Sixty times a year we need the pressure tube for an underwater vehicle's battery, clear enough to show any water inside, at 1 MPa outside pressure. Plugs with two O-rings of 3 mm cord enter both ends of a 60 mm bore, sealing 10 to 20 mm from their shoulders, which stand 210 mm apart. M3 screws, two opposite each other and 5 mm from each end, retain them. Measured from the forward end, two clamps 12 mm wide grip the outside at 50 and 140 mm. Each has a 74 mm bore lined with 3 mm soft rubber that should be squeezed by about 0.5 mm, within 0.35 mm. Frame parts arch over the tube at 24 and 162 mm and leave a 75 mm circle. The pack inside is held in foam cushions 59.5 mm across.

Clear cast acrylic tube, 70 outside and 58 bore, fits the 75 circle and grips the foam cushions lightly.

Cast tube varies too much in diameter for the clamps' 0.35 of allowance. Two seats, 14 wide, are therefore turned to 69, which gives (69 + 6 − 74) / 2 = 0.5 of squeeze. Ramps 2.2 long lead out of each seat, so there is no sharp step to start a crack.

The wall at a seat is 5.5. If the whole tube were that thin it would buckle at 869 x (5.5/31.75)³ = 4.5 MPa, against 1 MPa.

Both ends are bored to 60 for 25 mm, since the O-rings need a true bore. The first 7.7 mm is 61.6, so that the rings pass the 3.4 screw holes without being cut.

The part in CadQuery (millimetres):

```python
"""Battery tube."""

import cadquery as cq

PLAY = 0.2  # of turned spigots
CLEAR = {2: 2.4, 2.2: 2.5, 2.5: 2.9, 3: 3.4, 3.5: 3.9, 4: 4.5, 5: 5.3}
BORE_STOCK, SEAT_L, TUBE_EDGE = 2, 25, 1  # the cast bore is this much under the seats that are bored for the seals
EDGE = 0.5
RETAINER = 5
STEP_D, STEP_L, STEP_RAMP = 1.6, 7.5, 2.2  # each tube's mouth is wider, so that the O-rings pass the retaining holes uncut
POD_Y = 83
POD_D = 70
POD_BORE = 60
POD_L = 210
NOSE_T = 9
POD_SEAT_D, POD_SEAT_W = 69, 14  # turned on the tube for the clamps, under the cast size's low limit
CRADLE_Y = (142, 232)
POD_SEATS = [y - POD_Y - NOSE_T for y in CRADLE_Y]  # along the tube


def about(size, middle=0):
    return middle - size / 2, middle + size / 2


def tube_mouth(bore):
    """Diameters and depths of the chamfer, the step, the seat of the seals, and the ramps between them and the cast bore."""
    wide = bore + STEP_D
    return [(wide + 2 * EDGE, 0), (wide, EDGE), (wide, STEP_L + PLAY), (bore, STEP_L + PLAY + STEP_RAMP), (bore, SEAT_L), (bore - BORE_STOCK, SEAT_L + STEP_RAMP)]


def clamp_seat(z):
    """Diameters and heights of a seat on the battery tube, with a ramp at each end."""
    low, high = about(POD_SEAT_W, z)
    return [(POD_D, low - STEP_RAMP), (POD_SEAT_D, low), (POD_SEAT_D, high), (POD_D, high + STEP_RAMP)]


mouth = [(POD_D, TUBE_EDGE), (POD_D - 2 * TUBE_EDGE, 0), *tube_mouth(POD_BORE)]
profile = [(d / 2, POD_L - z) for d, z in mouth]
profile += [(d / 2, z) for d, z in reversed(mouth)]
profile += [(d / 2, z) for middle in POD_SEATS for d, z in clamp_seat(middle)]

retaining_holes = (
    cq.Workplane("YZ")
    .pushPoints([(0, RETAINER), (0, POD_L - RETAINER)])
    .circle(CLEAR[3] / 2)
    .extrude(POD_D, both=True)
)

result = (
    cq.Workplane("XZ")
    .polyline(profile)
    .close()
    .revolve(360, (0, 0, 0), (0, 1, 0))
    .cut(retaining_holes)
)
```
